To zero a robot's main axes, a fitter pushes a 4 mm gauge pin through one link until its tip drops into a drilled mark on the next. The pin needs a hard-wearing guide that keeps its place for the life of the robot.

The guide goes into a reamed hole, 8 mm H7, which runs through a cast lug. The lugs are 18, 22 and 32 mm thick, two of iron and one of aluminium, and the same guide must suit them all without reaching out at the far side. In the 18 mm lug the pin enters at the guide's head. In the other two the head faces the mark, and the pin comes in from the other end, through the open hole. There is room for a head up to 12.5 mm across and 5 mm high.

It sees no load but the fitter's hand. Welding dust, damp air and paint are about. Each robot has three, so we need 1,800 a year.

At 1,800 a year this is a bar-lathe job: turned from 303 stainless, drilled and parted off. Stainless steel keeps the bore from rusting on to the pin, and 303 cuts cleanly.

The body is 8.025 mm across, held to ±0.0075. In an 8 mm H7 hole that always leaves between 0.002 and 0.033 mm of interference, so it is pressed in and needs no glue or screw. A 0.5 mm chamfer starts it straight.

A bore made 4 mm on the lathe would leave a 4 mm pin no play, and at the tightest fit pressing closes it by about 0.015 mm more, so the pin would jam. The bore is therefore left at 3.9 mm on the lathe and reamed to 4 mm F7, which is 4.010 to 4.022 mm, once the bush is in its lug.

It is 15 mm long below the collar, which stops 3 mm short of the far side in the thinnest lug. The collar, 10 mm across and 3 mm high, sets the depth and gives the press a face to push on. In the 32 mm lug it clears the cast wall beside it by 1.4 mm; a 12 mm collar would clear it by only 0.4 mm, which a rough casting can use up. Together they guide the pin over 18 mm, more than four times its diameter, so it cannot tilt much on its way to the mark.

The model, in CadQuery:

```python
"""Gauge bush."""

import cadquery as cq

LEAD_IN = 0.5
SNUG = 0.025
GAUGE_HOLE = 8

shank = (
    cq.Workplane("XY")
    .circle((GAUGE_HOLE + SNUG) / 2)
    .extrude(-15)
    .edges("<Z")
    .chamfer(LEAD_IN)
)
collar = cq.Workplane("XY").circle(10 / 2).extrude(3).edges(">Z").chamfer(0.5)

# the bore is reamed to 4 F7 once the bush is in its lug
result = collar.union(shank).faces(">Z").workplane(origin=(0, 0, 0)).hole(3.9)
```
